This piece carries the force of a setting spring, 75 to 270 N, to a hardened crank that lets a tie tool trip. From the front face of an aluminium plunger, which has a 4.00 mm hole 8.5 mm deep, two fixed ribs with 5.3 mm bores stand 4.5 and 30 mm ahead, and the crank's nose, 6 mm thick with a 2.5 mm radius, touches 51.7 mm ahead. At each trip the nose drives the piece back by 10.3 mm, and its line of contact wanders from 0.9 mm on one side of the axis to 1.6 mm on the other. Grease is present; 3,000 a year.

Strength does not settle the diameter: 270 N on a 5 mm rod is only 14 MPa. The end face does. With a 0.3 mm chamfer its flat reaches 2.2 mm from the axis, so the nose, at 1.6 mm, never rides on the edge. The rod also has 0.3 mm of play in the ribs and slides freely in them.

The narrow line of contact sees about 1,000 MPa. The rod is therefore 42CrMo4, with that end induction hardened to 50 HRC. The rest needs no hardening.

At the other end, a tenon of 4.03 mm is pressed 7 mm deep into the plunger, and the shoulder behind it carries the load. From shoulder to tip the rod measures 51.7 mm. It is made from bright bar and turned only at its ends, because the drawn surface is good enough to slide.

CAD program (FreeCAD, mm):

```python
"""Push rod. Its tenon is pressed into the plunger"""

from math import cos, radians, sin
import FreeCAD as App
import Part
from FreeCAD import Vector


def polar(radius, angle):
    return Vector(radius * cos(radians(angle)), radius * sin(radians(angle)), 0)


TOGGLE_POST = Vector(52.5, 68, 0)
NOSE, NOSE_R = polar(11, 36), 2.5  # the crank's nose, on which the rod bears
CHAMFER = 0.3
GRIP = App.Placement(Vector(-59.5, 161, 0), App.Rotation(Vector(0, 0, 1), -36))
PLUNGER_AT = 91.5
PLUNGER_COLLAR = 3
ROD_D = 5
TENON_D = 4
TENON_TIGHT = 0.03
TENON = 7
ROD_END = GRIP.inverse().multVec(TOGGLE_POST + NOSE).x - NOSE_R
ROD_LENGTH = ROD_END - PLUNGER_AT - PLUNGER_COLLAR


def turned(points):
    """A round piece about z, from its half section (radius, z)."""
    outline = Part.makePolygon([Vector(x, 0, z) for x, z in points + points[:1]])
    return Part.Face(outline).revolve(Vector(0, 0, 0), Vector(0, 0, 1), 360)


r, tenon = ROD_D / 2, (TENON_D + TENON_TIGHT) / 2

result = turned([
    (0, -TENON),
    (tenon - CHAMFER, -TENON),
    (tenon, CHAMFER - TENON),
    (tenon, 0),
    (r, 0),
    (r, ROD_LENGTH - CHAMFER),
    (r - CHAMFER, ROD_LENGTH),
    (0, ROD_LENGTH),
])
Part.show(result)
```
